- A swivel castor has to be fixed to a cross tube that is narrower than the castor's plate. This part makes the connection.
- Tube: 20 mm deep, 15 mm high, 1.5 mm walls. Datum: its centre line and its underside.
- The tube's rear wall has a window 52 mm wide and 12 mm high, with 2.5 mm corner radii.
- Castor plate: 46 × 32 × 2 mm, flat against the tube's underside, with four 4.5 mm holes on 36 × 20 mm. The swivel axis is 7 mm behind the centre line. Two holes therefore fall under the tube, where its lower wall is drilled to match, and two behind it.
- A laptop lies across the tube's top, so nothing may rise above 15 mm.
- Load: 34 N when rolling, 116 N with a palm on the robot's stop button. The wheels touch the floor 14 mm off the swivel axis.
- One needed in the year.

Two of the castor's screws meet only a 1.5 mm tube wall, too thin for an M4 thread, and the other two meet nothing. A solid block answers both. It is milled from 6061-T6 flat bar, 46 × 30 × 15 mm, with four tapped M4 holes.

Rebates from above and below, 18.5 mm deep, leave a tongue that slides through the window. The tongue is 11.8 mm thick in a 12 mm space, so it enters freely, and the front screws clamp it down on the lower wall. The lower rebate equals that wall, 1.5 mm, which brings the block's underside level with the tube's. The castor plate then seats flat on both.

At 46 mm wide it leaves 3 mm a side in the window, more than the 2.5 mm corner radii. With M4 × 10 screws, 6.5 mm of thread holds in the tongue and 8 mm in the full block. The top ends flush with the tube.

The model, in FreeCAD:

```python
"""Castor block. Its tongue fills the castor bearer, and is clamped to the bearer's lower wall.

The origin is on the swivel axis, level with the tube's underside and 7 mm behind its centre line. +Y points to the rear.
"""

import FreeCAD as App
import Part
from FreeCAD import Vector

M4 = 4
WALL = 1.5
CASTOR_BEARER_Y, CASTOR_BEARER_W, CASTOR_BEARER_H = 270, 20, 15  # a closed tube, which the castor can't twist
CASTOR_Y = 277
CASTOR_SCREWS = (36, 20)
BLOCK_L, BLOCK_W, BLOCK_H, BLOCK_PLAY = 46, 30, CASTOR_BEARER_H, 0.2
BLOCK_REBATE = CASTOR_BEARER_Y + CASTOR_BEARER_W / 2 - (CASTOR_Y - BLOCK_W / 2) + 0.5
SIDES = (1, -1)
CASTOR_HOLES = [(i * CASTOR_SCREWS[0] / 2, j * CASTOR_SCREWS[1] / 2) for j in (-1, 1) for i in SIDES]

block = Part.makeBox(BLOCK_L, BLOCK_W, BLOCK_H, Vector(-BLOCK_L / 2, -BLOCK_W / 2, 0))
for z, depth in ((0, WALL), (BLOCK_H - WALL - BLOCK_PLAY, WALL + BLOCK_PLAY)):
    block = block.cut(Part.makeBox(BLOCK_L, BLOCK_REBATE, depth, Vector(-BLOCK_L / 2, -BLOCK_W / 2, z)))
for x, y in CASTOR_HOLES:
    block = block.cut(Part.makeCylinder(M4 / 2, BLOCK_H + 2, Vector(x, y, -1)))

result = block.removeSplitter()
Part.show(result)
```
